The rotating shaft of a swing's swivel; heights from the centre of the ball it hangs in.

- It hangs on a thrust bearing whose upper washer has a 20 mm bore and a 35 mm outside, top face at +1 mm.
- The ball guides it in a 20 mm bore from −21.5 to −9 mm, and in a 36 mm well that ends at +8 mm.
- A flat cap lies at +20.5 mm. It must keep the shaft down at any tilt up to 35°, where the shaft meets the housing's flared mouth.
- Below, it carries a 5 mm plate with its top at −34.5 mm. The plate's hole is 16.5 mm with two flats 13.5 mm apart. Under it come a 2.5 mm washer and an M12 lock nut 14.4 mm high.
- Pull: 3,900 N at proof. Spinning must not loosen the nut.
- Outdoors, 3,000 a year; no hardening or grinding.

The shaft carries the whole swing in tension. C45 bar, turned, milled and zinc plated, is strong enough unhardened, because the bearing brings its own races. At the M12 thread, 3,900 N over 84 mm² is 46 MPa.

The head is 35.9 mm across to turn freely in the well. Its top is a dome of 20 mm radius about the ball's centre, so the gap to the cap stays 0.5 mm however the shaft tilts. Under the head, a 4 mm journal of 19.98 mm fits the bearing washer closely. The rest of the shank is 19.9 mm, with play in the ball.

At −34.5 mm a shoulder meets the plate. The 16 mm spigot has flats 13 mm apart, which take the turning off the nut. It is 4 mm long, shorter than the plate is thick, so the nut clamps the plate and not the spigot. The 20 mm thread ends 2.1 mm past the nut.

The model, in OpenSCAD:

```openscad
// Ball stem.

$fn = 96;
eps = 0.01;

STEM_D = 20;
STEM_L = 34.5;
PLAY = 0.1; // of the stem in the ball
BEARING_H = 10;
WELL_D = 36; // holds the 51104 bearing and guides the stem's head
WELL_FLOOR = -9;
DOME_R = 20;
SPIGOT_D = 16;
SPIGOT_FLATS = 13;
SPIGOT_L = 4;
THREAD_D = 12;
THREAD_L = 20;
THREAD_CHAMFER = 1.2;
JOURNAL_D = STEM_D - 0.02; // j6 in the 51104's shaft washer once it is plated
JOURNAL_L = 4;
SHANK_D = STEM_D - PLAY;
HEAD_D = WELL_D - PLAY;
HEAD_Z = WELL_FLOOR + BEARING_H;
STEM_END = STEM_L + SPIGOT_L + THREAD_L;

module head() {
    rotate_extrude()
        intersection() {
            circle(r = DOME_R);
            translate([0, HEAD_Z]) square([HEAD_D / 2, DOME_R]);
        }
}

// Runs from inside the head down to the given length below it.
module shaft(d, length) {
    translate([0, 0, HEAD_Z - length]) cylinder(d = d, h = length + eps);
}

module spigot() {
    length = HEAD_Z + STEM_L + SPIGOT_L;
    translate([0, 0, HEAD_Z - length])
        linear_extrude(height = length + eps)
            intersection() {
                circle(d = SPIGOT_D);
                square([SPIGOT_D + 2 * eps, SPIGOT_FLATS], center = true);
            }
}

module thread() {
    length = HEAD_Z + STEM_END;
    hull() {
        shaft(THREAD_D - 2 * THREAD_CHAMFER, length);
        shaft(THREAD_D, length - THREAD_CHAMFER);
    }
}

union() {
    head();
    shaft(JOURNAL_D, JOURNAL_L);
    shaft(SHANK_D, HEAD_Z + STEM_L);
    spigot();
    thread();
}
```
